A rugged tablet, 189 by 293 mm over its corner bumpers and 1 kg, rides on top of a response robot and needs a tray. It lies on a 3 mm cushion and is held by two 25 mm straps that go round tray and tablet; a third strap may be added. Measured from the tray's middle, aft positive, the tablet's middle is at -9.5 mm. Two brackets carry the tray on lips that reach from 54 to 76 mm either side of the middle line, with M3 threads at ±63 mm, at -53.5 and 60.5 mm along. An antenna with a 1/4 inch threaded neck stands behind the tablet at 45 mm to the left, 155.5 mm aft. The tablet gives off up to 15 W through its back. A hand may push the tray sideways with 100 N, in any weather. Ten are needed a year.

What the tablet needs is a rim against sliding and air at its back. I cut the tray from 1.5 mm 5052 aluminium by laser and bend up four rims, 14 mm high, which also stiffen the sheet. The corners stay open, so nothing has to be welded and rain runs out.

Outside it measures 196 by 341 mm. That leaves 2 mm beside the tablet's bumpers, and room behind it for the antenna's 6.5 mm hole.

Two windows of 96 by 104 mm open the floor under the tablet for cooling. They end 48 mm from the middle line, so the brackets' lips, which start at 54 mm, bear on whole sheet. Four M3 screws hold the tray there; a push of 100 N in line with their middle is 25 N on each. At the tray's front end it also turns the tray, with a lever of 170 mm: 17 N m over four screws 85 mm from their middle adds 50 N on each, and the worst one then takes about 70 N. The grip of a tightened M3 screw holds that too.

Each long rim has a slot of 30 by 4 mm at mid-length for a third strap. That leaves 26 mm between its round ends, so a 25 mm strap like the other two passes flat; a slot of 24 mm would be 1 mm too short for it. The rims' edges are broken, since hands reach in here, and the tray is painted.

The part in OpenSCAD (millimetres):

```openscad
// Tablet tray.
//
// The part's origin is the tray's middle, on its underside; x points to the left, y aft. The constants for places along y
// count from the robot's middle, 153.5 mm aft of the tray's, and TOP_Y shifts them.

$fn = 96;
eps = 0.01;

LEFT = 1;
RIGHT = -1;
SIDES = [LEFT, RIGHT];
CLEAR_M3 = 3.4;  // ISO 273 medium
SHEET = 1.5;
BRIDGE_Y = -150;
BRIDGE_SCREWS = [-57, 57];
BRIDGE_TOP_X = 63;
TOP_HALF = 98;
TOP_FRONT = -324;
TOP_REAR = 17;
TOP_RIM = 14;
TOP_Y = (TOP_FRONT + TOP_REAR) / 2;
RIM_SLOT = [30, 4];  // for a third strap, 25 wide, between the round ends
RIM_SLOT_H = 9.5;
TRAY_WINDOW = [96, 104];  // the tablet's back is cooled through tray and cushion
TRAY_WINDOW_YS = [-222, -104];
TRAY_WINDOW_R = 15;
STUB_AERIAL_AT = [45, 2];
AERIAL_HOLE = 6.5;

TOP_HOLES = [for (s = SIDES, y = BRIDGE_SCREWS) [s * BRIDGE_TOP_X, BRIDGE_Y + y]];

half = TOP_HALF - SHEET / 2;
long = (TOP_REAR - TOP_FRONT - SHEET) / 2;

// Upright section from bottom to top, with its two lower corners rounded.
module trough(half_width, bottom, top, r) {
    hull() {
        for (s = SIDES)
            translate([s * (half_width - r), bottom + r]) circle(r);
        translate([-half_width, top - 1]) square([2 * half_width, 1]);
    }
}

// Sheet bent up at both sides, at an inner radius of one thickness; middle is the half distance
// between the rims' middle lines, and the width is centred on y = 0.
module folded(middle, rim, thick, width) {
    rotate([90, 0, 0])
        linear_extrude(width, center = true)
            difference() {
                trough(middle + thick / 2, 0, rim, 2 * thick);
                trough(middle - thick / 2, thick, rim + eps, thick);
            }
}

module drill(places, d, depth) {
    for (p = places)
        translate([p.x, p.y - TOP_Y, -eps])
            cylinder(d = d, h = depth + 2 * eps);
}

module tray_windows(middle) {
    for (y = TRAY_WINDOW_YS)
        translate([0, y - middle])
            offset(r = TRAY_WINDOW_R)
                square([TRAY_WINDOW.x - 2 * TRAY_WINDOW_R, TRAY_WINDOW.y - 2 * TRAY_WINDOW_R], center = true);
}

module rim_slot() {
    hull()
        for (s = SIDES)
            translate([s * (RIM_SLOT.x - RIM_SLOT.y) / 2, RIM_SLOT_H])
                circle(d = RIM_SLOT.y);
}

module tray() {
    difference() {
        union() {
            folded(half, TOP_RIM, SHEET, 2 * long - 3 * SHEET - 2);
            rotate([0, 0, 90])
                folded(long, TOP_RIM, SHEET, 2 * half - 3 * SHEET - 2);
        }
        translate([0, 0, -eps])
            linear_extrude(SHEET + 2 * eps)
                tray_windows(TOP_Y);
        rotate([90, 0, 90])
            linear_extrude(2 * TOP_HALF + 2 * eps, center = true)
                rim_slot();
        drill(TOP_HOLES, CLEAR_M3, SHEET);
        drill([STUB_AERIAL_AT], AERIAL_HOLE, SHEET);
    }
}

tray();
```
